A hot vacuum vessel stands on four small feet, each a folded angle of 4.76 mm stainless plate welded to a rib. On its own a foot would sway from front to back. This part stiffens it against the vessel's side.

- Datum: the underside of the foot's sole, at the bolt's axis.
- The sole reaches from 28.2 mm ahead of the bolt to 20 mm behind it.
- The foot's upright rises to 100 mm above the datum at the front end of the sole; its front face is welded to the rib.
- The vessel's side is a vertical stainless plate; it is flat from 114 mm above the datum upward.
- The foot's inner edge can stand up to 5 mm off that side, to suit the part.
- Load: 1.5 kN along the sole, forward or backward.
- Up to 350 °C, heated and cooled daily; never taken off.
- Quantity: 240 a year.

The sway is a push in the plane of the vessel's side, so a flat plate lying in that plane is the stiffest answer for its weight. It is laser cut from 3.42 mm 304, the same steel as its neighbours, so all of them grow alike and weld without trouble.

The plate is 48.2 mm wide, as long as the sole, and closes the foot's open inner side. It is 165 mm high. The vessel's side is flat only from 114 mm, so 51 mm remain for the welds.

If it carried the 1.5 kN alone, the stress where the flat begins would be 1,500 × 114 / (3.42 × 48.2² / 6) = 129 N/mm². That is over the yield of 304 at 350 °C, about 105 N/mm², so the plate must not work alone. It is also welded to the foot's upright, which the rib holds. The plate then bends about its front edge, and the stress at its rear edge is 1,500 × 114 / (3.42 × 48.2² / 3) = 65 N/mm², which hot 304 bears. The two rear corners are rounded by 2 mm.

The part in build123d (millimetres):

```python
"""Foot web. Closes the inner side of a foot, from the vessel's side down to the sole. At the two front feet it takes the thrust of the vessel's door;
at the two rear feet, the drag of the sole, which slides as the vessel grows.
y and z start at the brief's datum, with y toward the rear and z up; x = 0 is the middle of the plate's thickness, not the bolt's axis."""

import math
from build123d import *

RIB_T = 9.53
FOOT_REACH = 33
FOOT_PAD_L = 40
FOOT_WEB_H = 165
FOOT_WEB_T = 3.42


def filleted(points, closed):
    """Lines and arcs through (point, radius) pairs."""
    ends, count = [], len(points)
    for k, (point, radius) in enumerate(points):
        if not radius or not closed and k in (0, count - 1):
            ends.append((point, None, point))
            continue
        back, ahead = (points[k - 1][0] - point).normalized(), (points[(k + 1) % count][0] - point).normalized()
        half = math.acos(back.dot(ahead)) / 2
        leg = radius / math.tan(half)
        ends.append((point + back * leg, point + (back + ahead).normalized() * (radius / math.sin(half) - radius), point + ahead * leg))
    edges = []
    for k, (start, middle, end) in enumerate(ends):
        if middle is not None:
            edges.append(Edge.make_three_point_arc(start, middle, end))
        following = ends[(k + 1) % count][0]
        if (closed or k < count - 1) and (following - end).length > 1e-6:
            edges.append(Edge.make_line(end, following))
    return Wire(edges)


def outline(points):
    """A face through corners (u, v) or (u, v, radius)."""
    return Face(filleted([(Vector(p[0], p[1]), p[2] if len(p) > 2 else 0) for p in points], True))


def extruded(plane, way, sketch, start, end, mode):
    faces = sketch if isinstance(sketch, list) else [sketch]
    extrude([Pos(Vector(way) * start) * plane.location * face for face in faces], amount=end - start, dir=way, mode=mode)


def along_x(sketch, start, end, mode=Mode.ADD):
    """Extrudes a sketch in y and z."""
    extruded(Plane.YZ, (1, 0, 0), sketch, start, end, mode)


y0, y1 = RIB_T / 2 - FOOT_REACH, FOOT_PAD_L / 2
with BuildPart() as web:
    along_x(outline([(y0, 0), (y1, 0, 2), (y1, FOOT_WEB_H, 2), (y0, FOOT_WEB_H)]), -FOOT_WEB_T / 2, FOOT_WEB_T / 2)

result = web.part
```
